- Lines the opening in a worktop through which a robot arm's base stands, and keeps spilled drink out of the cabinet.
- Datum: worktop surface and the arm's vertical axis.
- Opening: 156 mm square, corner radius 8. A foam gasket round it is 1 mm high when pressed.
- The arm's fixed base is 110 mm across, with a 128 mm flange whose underside is 52 mm below the surface. Four M3 threads open downward on a 119 mm circle, at 45° to the opening's sides.
- The turning part sweeps 147 mm across, down to 40 mm below the surface.
- A skirt turns with it: inside 157 mm, lower edge 4 mm and roof 7 mm above the surface.
- The arm goes in from above, with this part fitted.
- 60 a year.

Between a 147 mm sweep and a 156 mm opening there is room for one thin wall. I make it a round tub, 155 mm outside and 151 mm inside: 2 mm clear of the turning arm, and 0.5 mm clear of the opening's sides.

A round tub leaves the square's corners open, so a 168 mm square flange, 2 mm thick, covers them. It overlaps the worktop by 6 mm and presses the gasket as the arm comes down. Its top is 3 mm above the surface, under the skirt's edge at 4 mm.

Inside the skirt the wall goes on up to 6 mm. Spills would have to climb this lip, and drips from the skirt fall outside it.

The 2 mm floor has a 110.6 mm hole for the base and is screwed up against its flange. Tub, square flange and lip are one piece in PA12, powder printed and painted black, which needs no mould at this volume.

The part in CadQuery (millimetres):

```python
"""Arm well. The black liner of the deck's opening: a flange on a gasket, and a round lip that keeps spills out.
Z is the arm's vertical axis, upward from the underside of the tub's floor; the worktop's surface is at z = 54."""

import cadquery as cq

DECK_TOP = 900
ARM_OPENING = 156
WELL_FLANGE = 168
WELL_GASKET = 1
WELL_LIP = 6
TURRET_BOTTOM = -40
HOLLOW_17_FACE = 20
BASE_SEAT = DECK_TOP + TURRET_BOTTOM - HOLLOW_17_FACE
BASE_FLANGE, BASE_FLANGE_THICK = 128, 6
BASE = 110
BASE_RIM = 14

WELL_FLOOR = BASE_RIM - BASE_FLANGE_THICK

deck, across = DECK_TOP - BASE_SEAT - WELL_FLOOR + 2, ARM_OPENING - 1

flange = (
    cq.Workplane("XY", origin=(0, 0, deck + WELL_GASKET))
    .rect(WELL_FLANGE, WELL_FLANGE)
    .extrude(2)
    .edges("|Z")
    .fillet(10)
)

well = (
    cq.Workplane("XY")
    .circle(across / 2)
    .extrude(deck + WELL_LIP)
    .union(flange)
    .faces(">Z")
    .workplane(origin=(0, 0, 0))
    .hole(across - 4, deck + WELL_LIP - 2)
    .faces("<Z")
    .workplane(origin=(0, 0, 0))
    .hole(BASE + 0.6)
    .faces("<Z")
    .workplane(origin=(0, 0, 0))
    .polarArray((BASE + BASE_FLANGE) / 4, 45, 360, 4)
    .hole(3.4)
)

result = well
```
